One pin joins the closing toggle to the crank of a breaker's pole shaft. Three other parts take their motion from it.

Distances to the left of the crank's middle plane:
- Crank: -4 to 4, bore 8. A steel link on each side, 4.2 to 7.2 out, bore 8. They carry up to 1.3 kN, with shock.
- 14.8 to 16.8: a lever's tail rests on the pin.
- 26.6: the opening spring's hook, 10.6 wide inside, pulling up to 124 N.
- 37.3 to 38.8: an indicator flag with a slot 8.2 wide.
- 39: a fixed plate.

The pin swings 55° at a radius of 28. It goes in from the right, through a 13 mm hole in the opposite plate, and must be removable. We build 2,000 breakers a year.

Separate pins for spring, lever and flag would need more holes in the crank, and their motions would have to agree. One long pin gives all three the crank's own motion.

It is a plain 7.95 shank, 45.7 long, which ends in the flag's slot. A head 12 across passes the 13 mm hole. An E-clip's groove just outside the left link, 14.4 from the head, holds crank and links, 14 thick together, with 0.4 of play.

Both lengths allow for that play. With the right link against the crank, a shank of 46.2 would reach 39.2 and rub on the plate at 39. With the left link against the crank, a groove 14.8 from the head would let the tip draw back to 37.9, only 0.6 into the flag's slot. As it is, the tip stays between 38.3 and 38.7, in the slot and clear of the plate.

The groove, 6 in diameter, is the weak section, because the spring pulls up to 19.6 mm beyond it, with the left link against the crank: 124 x 19.6 = 2,430 N mm, or 115 MPa. That is modest for 16MnCr5. I case-harden the pin to 58 HRC and grind it, since links, lever and flag all rub on it. Being long and slender, it is turned on a centre.

The part in OpenSCAD (millimetres):

```openscad
// Main pin. Its long end carries the opening spring and moves the position flag.
// z = 0 lies under the head, 7.2 to the right of the crank's middle plane, and z points to the left.

$fn = 96;

PLAY = 0.2;  // end play of levers and rollers
RUN = 0.05;  // off a shaft that turns
E_CLIP = [6, 0.7];  // for a shaft of 8: groove, thickness
CAM_T = 8;
LINK_T = 3;
MAIN_LINK_X = CAM_T / 2 + PLAY;
TRIP_LATCH_X = MAIN_LINK_X + LINK_T;  // the links' outer faces, where head and clip stand
FLAG_X = [37.3, 38.8];
TIP_X = FLAG_X[1] - 0.3;  // the pin slides 0.2 either way, in the flag's slot and clear of the plate at 39

head_d = 12;
head_t = 1.5;
shaft_d = 8;
edge = 0.3;  // chamfer at both ends

// A turned pin along z, its head below z = 0, with both ends chamfered.
module stepped(head_d, head_t, d, length) {
    rotate_extrude()
        polygon([
            [0, -head_t],
            [head_d / 2 - edge, -head_t],
            [head_d / 2, -head_t + edge],
            [head_d / 2, 0],
            [d / 2, 0],
            [d / 2, length - edge],
            [d / 2 - edge, length],
            [0, length]
        ]);
}

// An E-clip's groove in a shaft along z, from z upward.
module groove(d, z) {
    root = E_CLIP[0];
    t = E_CLIP[1];
    rotate_extrude()
        translate([root / 2, z - 0.025])
            square([d - root / 2, t + 0.05]);
}

difference() {
    stepped(head_d, head_t, shaft_d - RUN, TRIP_LATCH_X + TIP_X);
    groove(shaft_d, 2 * TRIP_LATCH_X);
}
```
